On each side of a scrubbing robot a rubber splash skirt, 3 mm thick, hangs inside a steel rail and has to be held against it evenly. Taken from the brush's axis, the skirt's inner face runs straight across the front at 186 mm, from 135 mm inboard of the axis, and then follows an arc of 186 mm radius from straight ahead round to 30° behind the outward direction. Four M4 threads in the rail lie on one level line: 110 mm inboard on the straight, and on the arc at 70° and 25° ahead of outward and 22° behind it. Brackets hang down to 12 mm above that line. At work the skirt hangs 6 mm above the wet floor while the brushes are new, and drags on it once they have worn by more than that. The water has detergent in it. The two sides mirror each other, and 120 pieces are needed a year.

Screws alone would hold the rubber at four points up to 175 mm apart, and it would sag and tear between them. A continuous strip spreads their grip.

I laser-cut it from 1.5 mm stainless 304 and roll the curved part. It is always wet and rubs on rubber, so a coating would not last; stainless needs none. At this thickness it rolls easily to 184.5 mm inside radius and still bridges from screw to screw.

It is 16 mm high, centred on the screw line. That leaves 4 mm below the brackets and gives the screw heads a full seat. It runs the skirt's whole length, 135 mm straight and 120° of arc, with about 25 mm beyond each end screw so that the rubber's ends are held too. The 4.5 mm holes let it settle. It is symmetrical about its screw line, so one piece turned over fits the other side.

The model, in build123d:

```python
"""Wing skirt strip."""

import math
from collections import defaultdict
from build123d import *

CUT = Mode.SUBTRACT
FRONT = (0, -1, 0)
CLEAR = {3: 3.4, 4: 4.5, 5: 5.5, 6: 6.6, 8: 9, 10: 11}  # ISO 273 medium
EDGE_BREAK = 0.3  # brushed onto the strip's cut edges


def polar(r, degrees, about=(0, 0)):
    return about[0] + r * math.cos(math.radians(degrees)), about[1] + r * math.sin(math.radians(degrees))


def holes(points, way, d, depth):
    """Holes that start at the points and run along way. A thread is plain, at its major diameter."""
    add([Solid.make_cylinder(d / 2, depth, Plane(p, z_dir=way)) for p in points], mode=CUT)


def break_edges(sheet, t, size):
    """Chamfers the cut edges of the sheet that is being built, on both faces. Size 0 leaves them as the laser cuts them."""
    normals = defaultdict(list)
    for face in sheet.faces():
        for edge in face.edges():
            normals[edge].append(face.normal_at(edge @ 0.5))
    if size:
        chamfer([edge for edge, pair in normals.items() if abs(pair[0].dot(pair[-1])) < 0.1 and abs(edge.length - t) > 0.01], size)


def outline(points, r=0):
    """A flat face through the points, with its corners rounded."""
    face = Face(Wire.make_polygon([Vector(*p) for p in points]))
    return face.fillet_2d(r, face.vertices()) if r else face


def sector(inner, outer, first, last, about=(0, 0)):
    """Part of a ring, from the angle first to last."""
    arcs = [Edge.make_three_point_arc(*(polar(r, a, about) for a in (first, (first + last) / 2, last))) for r in (inner, outer)]
    return Face(Wire.combine(arcs + [Edge.make_line(polar(inner, a, about), polar(outer, a, about)) for a in (first, last)])[0])


WING_BRUSH = (410, -338)
RAIL_R = 189
RAIL_END = 275
RAIL_WRAP = 30
SKIRT_ANGLES, SKIRT_SCREW_X = (-70, -25, 22), 300
RUBBER_T, BAND_T, BAND_W = 3, 1.5, 16


def wing_band(inner, t, low, high, end=RAIL_END):
    """A strip that runs straight along the front of the wing and on round its brush; about the brush's axis."""
    with BuildPart() as strip:
        with BuildSketch(Plane.XY.offset(low)):
            add(sector(inner, inner + t, -90, RAIL_WRAP))
            add(outline([(end - WING_BRUSH[0], -inner), (end - WING_BRUSH[0], -inner - t), (0, -inner - t), (0, -inner)]))
        extrude(amount=high - low)
    return strip.part


def skirt_screws(r, z):
    """Where each skirt screw passes the radius r, and its way outward."""
    return [((SKIRT_SCREW_X - WING_BRUSH[0], -r, z), FRONT)] + [((*polar(r, a), z), (*polar(1, a), 0)) for a in SKIRT_ANGLES]


broken = EDGE_BREAK

inner = RAIL_R - RUBBER_T - BAND_T
with BuildPart() as strip:
    add(wing_band(inner, BAND_T, -BAND_W / 2, BAND_W / 2))
    break_edges(strip, BAND_T, broken)
    for point, way in skirt_screws(inner - 1, 0):
        holes([point], way, CLEAR[4], BAND_T + 2)

result = strip.part
```
